The door of a vacuum chamber has a round window, and this part holds the window in from outside.

Datum: the door's outer face, on the window's axis. The door's opening is 125 mm across and must stay free to look through. The glass, 150 mm across, sits in a 152 mm recess and stands 3 mm proud of the door. On it lies a 1 mm shielding window of the same diameter, so the stack ends at 4 mm. A PTFE strip lines the door's recess round the glass and stands 3.5 mm proud of the door. The shielding window's conductive rim must be earthed through your part. The door has six M5 threads, evenly spaced on a 168 mm circle.

In use the atmosphere presses the glass inward. When the chamber is vented, your part alone keeps the glass on its O-ring. Operators look in closely and wipe the window weekly, so nothing may catch a cloth or a sleeve. We build 60 a year.

The window stack stands 4 mm above the door. A recess 152 mm wide and 4.5 mm deep lets the ring land on the door while its lip reaches in over the shielding window to the 125 mm opening. The metal contact with the door stops the screws from crushing the glass, and the 0.5 mm of play allows for the glass's thickness. In a recess of exactly 4 mm, a glass 0.2 mm too thick would hold the ring off the door and take the screws' pull, and one 0.2 mm too thin would leave the shielding window loose and unearthed.

Outside a diameter of 140 mm the recess steps down to 6 mm, for a gasket of metallised fabric over foam, 4 mm wide and 3 mm thick, stuck in with conductive adhesive. Squeezed to 2 mm, or to between 1.8 and 2.2 mm with those two glasses, it keeps the shielding window's rim earthed. When the chamber is vented, the O-ring pushes the glass out until the shielding window meets the 4.5 mm floor. The floor takes that push, so the gasket is never squeezed below 1.5 mm. The O-ring is squeezed by 1 mm when the glass is pressed home, and still by at least 0.3 mm when it is pushed out.

The ring is 198 mm across and 15 mm thick. That leaves 5.25 mm of metal between each 5.5 mm screw hole and the recess, and room to sink the screw heads 5 mm, flush with the face. The outer edge is rounded to 6 mm and the inner one bevelled by 6 mm, which widens the view at an angle and leaves no corner to catch a cloth.

It is turned from a slice of 6061 tube, which wastes less than plate; the holes are then drilled and counterbored on the mill. Black anodising cuts reflections beside the glass. The recess floor and its step are masked and stay bare, because anodising would insulate the shield. That alone wouldn't earth it, as the path would stop at the anodising between ring and door. So the face that lands on the door is masked as well, and the door's designer is asked to keep the door bare under it, from the recess out to 198 mm across.

CAD program (FreeCAD, mm):

```python
"""Viewport ring."""

import math
import FreeCAD as App
import Part
from FreeCAD import Vector

VIEW_D, VIEW_RING_D, VIEW_RING_T, VIEW_PCD, VIEW_SINK = 125, 198, 15, 168, 5
GLASS_D, GLASS_T, GLASS_SINK, CUSHION_T, SCREEN_T = 150, 12, 10, 1, 1
GLASS_SEAT_D = GLASS_D + 2
STACK_PLAY, GASKET_STEP_D, GASKET_STEP_DEEP = 0.5, 140, 1.5  # the step takes a conductive gasket, 4 wide and 3 thick
CLEARANCE = {3: 3.4, 4: 4.5, 5: 5.5, 6: 6.6, 8: 9}  # ISO 273, medium
COUNTERBORE = {4: 8, 5: 9.5, 8: 13.5}


def polar(r, degrees):
    return (r * math.cos(math.radians(degrees)), r * math.sin(math.radians(degrees)))


def bolt_circle(d, count):
    return [polar(d / 2, 360 * k / count) for k in range(count)]


VIEW_SCREWS = bolt_circle(VIEW_PCD, 6)

inner, outer, seat = VIEW_D / 2, VIEW_RING_D / 2, GLASS_SEAT_D / 2
recess = CUSHION_T + GLASS_T + SCREEN_T - GLASS_SINK + STACK_PLAY
step, step_floor = GASKET_STEP_D / 2, recess + GASKET_STEP_DEEP
# Both floors and the face on the door are kept bare for the screen's earth path

# The (r, z) profile, with its top outer corner rounded
radius = 6
straight = Part.makePolygon([
    Vector(outer - radius, 0, VIEW_RING_T),
    Vector(inner + 6, 0, VIEW_RING_T),
    Vector(inner, 0, VIEW_RING_T - 6),
    Vector(inner, 0, recess),
    Vector(step, 0, recess),
    Vector(step, 0, step_floor),
    Vector(seat, 0, step_floor),
    Vector(seat, 0, 0),
    Vector(outer, 0, 0),
    Vector(outer, 0, VIEW_RING_T - radius),
])
u, v = polar(radius, 45)
rounding = Part.Arc(
    Vector(outer, 0, VIEW_RING_T - radius),
    Vector(outer - radius + u, 0, VIEW_RING_T - radius + v),
    Vector(outer - radius, 0, VIEW_RING_T),
).toShape()
profile = Part.Face(Part.Wire(straight.Edges + [rounding]))
ring = profile.revolve(Vector(0, 0, 0), Vector(0, 0, 1), 360)

holes = []
for x, y in VIEW_SCREWS:
    holes.append(Part.makeCylinder(CLEARANCE[5] / 2, VIEW_RING_T + 2, Vector(x, y, -1)))
    holes.append(Part.makeCylinder(COUNTERBORE[5] / 2, VIEW_SINK + 1, Vector(x, y, VIEW_RING_T - VIEW_SINK)))
ring = ring.cut(holes).removeSplitter()

result = ring
Part.show(result)
```
